On the carriage of a belt slide, two clamps hold the ends of an open belt. Each is drawn inward by its own M3 screw, and both screws pull on the part that you're designing. Datum: the carriage's middle and the floor of its groove, which is 30.4 wide.

Sizes in mm. The draw screws lie on the centreline, 10.25 above the floor; their tips stand 7.5 from the middle, and 5.3 at full take-up. The clamps then come to 15.8 from the middle. The belt's spare ends, 15 wide, lie under the part, up to 7.4 above the floor. M3 threads in the floor at ±7 along and ±10.5 across hold it down. A cover passes 14 above the floor.

At worst one screw pulls 281 N and the other 139 N. 1,000 a year, dry room.

It has to bridge the belt and still give the screws enough thread. A channel 15.6 wide and 7.7 high runs underneath, 0.3 above the belt's back. The draw thread lies over it with 1 mm between.

The block is 30 long, which stays 0.8 mm clear of the clamps at full take-up. A pocket in the top, 15 long, interrupts the thread: 7.5 mm is left at each end, 2.5 times the screw's diameter, and the tips run out into the open. At 281 N the thread's shear is about 281 / (π x 3 x 7.5 / 2) = 8 N/mm².

Four M3 screws stand in the two legs beside the channel, with their heads sunk, so that nothing rises above 13 mm and the cover passes.

Milled from 6061-T6 bar, 29.6 wide to drop into the groove.

CAD program (FreeCAD, mm):

```python
"""Centre block. x = 0 is the carriage's middle, and the groove's floor lies at z = 51."""

import math
import FreeCAD as App
import Part
from FreeCAD import Vector

CLEAR = {3: 3.4, 4: 4.5, 5: 5.5}  # clearance holes
SINK = {3: 6, 4: 8, 5: 9.5}  # counterbores
SHAFT_Z = 44.5
HTD_5M = dict(pitch=5, width=15, back=1.17, land=0.57, tooth=[(0.58, 1.94), (1.07, 1.61), (1.44, 0.97), (1.8, 0)], groove=(3.25, 3.05, 2.16, 1.48))
MAIN_TEETH = 16
MAIN_R = MAIN_TEETH * HTD_5M["pitch"] / (2 * math.pi)
BELT_BACK = SHAFT_Z + MAIN_R + HTD_5M["back"]  # of the upper run
TRACK_Z = 51
CENTRE_L, CENTRE_TOP, CENTRE_EDGE = 30, 64, 2
CENTRE_SCREWS = [(x, y) for x in (-7, 7) for y in (-10.5, 10.5)]
CENTRE_SINK, POCKET_L, POCKET_W, POCKET_DEEP, POCKET_R = 3.3, 15, 13, 4.5, 2.5
SPARE_Z = BELT_BACK + 0.3  # roof of the way for the belt's spare ends
CLAMP_W = 29.6
TENSION_Z = 61.25
CHANNEL_W = 15.6
X = Vector(1, 0, 0)
Z = Vector(0, 0, 1)


def at_z(z, pattern):
    return [(x, y, z) for x, y in pattern]


def drill(shape, points, way, d, depth):
    return shape.cut([Part.makeCylinder(d / 2, depth, Vector(*point), way) for point in points])


def both_sides(half):
    """An outline that is symmetric about its upright axis, from its right half, foot first."""
    return half + [(-u, v) for u, v in reversed(half)]


def chamfered_outline(width, foot, top, corner):
    return both_sides([(width / 2, foot), (width / 2, top - corner), (width / 2 - corner, top)])


corners = [Vector(-CENTRE_L / 2, y, z) for y, z in chamfered_outline(CLAMP_W, TRACK_Z, CENTRE_TOP, CENTRE_EDGE)]
block = Part.Face(Part.makePolygon(corners + corners[:1])).extrude(X * CENTRE_L)

pocket = Part.makeBox(POCKET_L, POCKET_W, POCKET_DEEP, Vector(-POCKET_L / 2, -POCKET_W / 2, CENTRE_TOP - POCKET_DEEP))
upright = [e for e in pocket.Edges if e.BoundBox.ZLength > POCKET_DEEP / 2]
block = block.cut(pocket.makeFillet(POCKET_R, upright))

block = drill(block, at_z(CENTRE_TOP, CENTRE_SCREWS), -Z, CLEAR[3], CENTRE_TOP - TRACK_Z)
block = drill(block, at_z(CENTRE_TOP, CENTRE_SCREWS), -Z, SINK[3], CENTRE_SINK)
block = block.cut(Part.makeBox(CENTRE_L, CHANNEL_W, SPARE_Z - TRACK_Z, Vector(-CENTRE_L / 2, -CHANNEL_W / 2, TRACK_Z)))
block = drill(block, [(-CENTRE_L / 2, 0, TENSION_Z)], X, 3, CENTRE_L)

result = block.removeSplitter()
Part.show(result)
```
